A long side opening in a robot's upper arm needs a lid over belt and cables. The datum is the elbow axis at the height of the arm's rim; y points toward the elbow's far end.
- Rim outline: a 48 mm radius head round the axis, blending into flanks 84 mm apart and ending at y −141 with 9 mm corners. The wall is 3 mm thick.
- Nine M3 threads in the rim, in 7 mm bosses that run into the wall with 5.5 mm radii, at (0, 43), (±43, 0), (±37, −48), (±37, −96) and (±28, −136).
- Inside, a cable trough 31.4 mm wide rises 9.5 mm above the rim, from y 16 to −108.
- The elbow must pass a narrow gap, so the lid may rise no more than 15 mm.
- It carries no load but knocks, and comes off for service.
- It is in view beside satin silver aluminium.
- 40 a year; no money for a mould.

With no load and no mould, I print the cover in PA12 powder and paint it silver to go with the aluminium. Printing also gives the sloped shape without extra work.

The trough sets the height. The roof's underside lies at 10.5 mm, 1 mm above it, and a 2.5 mm roof brings the top to 13 mm. From a 2 mm upright skirt that follows the rim, the sides slope inward by 18 mm. The inside is still 44 mm wide under the roof, enough for the 31.4 mm trough. The top edges are rounded by 4 mm.

A lip 1.5 mm deep drops inside the arm's wall with 0.4 mm of play and places the cover before any screw is in. It is interrupted at the screws and stops 18 mm short of the square end. Toward that end the cover can therefore slide about 1.6 mm before the arm's waist stops it, so the holes are lined up by eye for the first screw.

Nine 3.8 mm holes leave room for printing errors. Their recesses go down to the skirt, so each head presses on 2 mm of solid nylon that lies directly on the rim.

The model, in CadQuery:

```python
"""Cover 3."""

import math
import cadquery as cq

WALL = 3
WAIST = 150  # radius between a head and its arm
BOSS = 3.5  # round the cover screws


class LINK_3:
    way, head, half, length, corner = -1, 48, 42, 141, 9
    crown, bevel, tip = 13, 18, 7
    screws = ((0, 43), (43, 0), (37, -48), (37, -96), (28, -136))
    nook = 5.5


class COVER:
    skirt, round, recess = 2, 4, 6.2
    hole, wall, rim, lip, play = 3.8, 2.5, 9, 1.5, 0.4  # inside


def outline(s, inset=0, length=None, corner=None):
    """A side arm seen from its cover: round head, waist and straight flanks."""
    head, half, waist = s.head - inset, s.half - inset, WAIST + inset
    length = s.way * (s.length - inset if length is None else length)
    corner = s.corner if corner is None else corner
    run = s.way * math.sqrt((head + waist) ** 2 - (half + waist) ** 2)
    x, y = (half + waist) * head / (head + waist), run * head / (head + waist)
    turn = math.atan2(run, half + waist) / 2
    mid_x, mid_y = half + waist - waist * math.cos(turn), run - waist * math.sin(turn)
    return (
        cq.Sketch()
        .arc((-x, y), (0, -s.way * head), (x, y))
        .arc((x, y), (mid_x, mid_y), (half, run))
        .segment((half, run), (half, length))
        .segment((half, length), (-half, length))
        .segment((-half, length), (-half, run))
        .arc((-half, run), (-mid_x, mid_y), (-x, y))
        .assemble()
        .vertices("<Y" if s.way < 0 else ">Y")
        .fillet(corner)
        .reset()
    )


def level(z, sketch):
    return sketch.moved(cq.Location((0, 0, z)))


def cover_screws(s):
    return [(side * x, y) for x, y in s.screws for side in ((1, -1) if x else (1,))]


s = LINK_3

roof = s.length - s.tip
crown = (
    cq.Workplane("XY")
    .placeSketch(
        level(COVER.skirt, outline(s)),
        level(s.crown, outline(s, s.bevel, roof, COVER.round + 1)),
    )
    .loft(ruled=True)
)
room = (
    cq.Workplane("XY")
    .placeSketch(
        outline(s, COVER.rim),
        level(s.crown - COVER.wall,
              outline(s, s.bevel + 2, min(roof - 3, s.length - COVER.rim), COVER.round)),
    )
    .loft(ruled=True)
)
lid = (
    cq.Workplane("XY")
    .placeSketch(outline(s))
    .extrude(COVER.skirt)
    .union(crown)
    .faces(">Z")
    .edges()
    .fillet(COVER.round)
    .cut(room)
)

# lip between the link's bosses
lip = (
    cq.Workplane("XY")
    .placeSketch(outline(s, WALL + COVER.play, corner=s.nook))
    .extrude(-COVER.lip)
    .cut(
        cq.Workplane("XY")
        .placeSketch(outline(s, WALL + COVER.play + COVER.lip, corner=s.nook - COVER.lip))
        .extrude(-COVER.lip)
    )
    .cut(
        cq.Workplane("XY")
        .pushPoints(cover_screws(s))
        .circle(BOSS + s.nook + 1)
        .extrude(-COVER.lip)
    )
    .cut(  # and short of the corners at its end
        cq.Workplane("XY")
        .center(0, s.way * s.length)
        .rect(2 * s.head, 4 * COVER.rim)
        .extrude(-COVER.lip)
    )
)

result = (
    lid.union(lip)
    .faces(">Z")
    .workplane(origin=(0, 0, s.crown))
    .pushPoints(cover_screws(s))
    .cboreHole(COVER.hole, COVER.recess, s.crown - COVER.skirt, depth=s.crown)
)
```
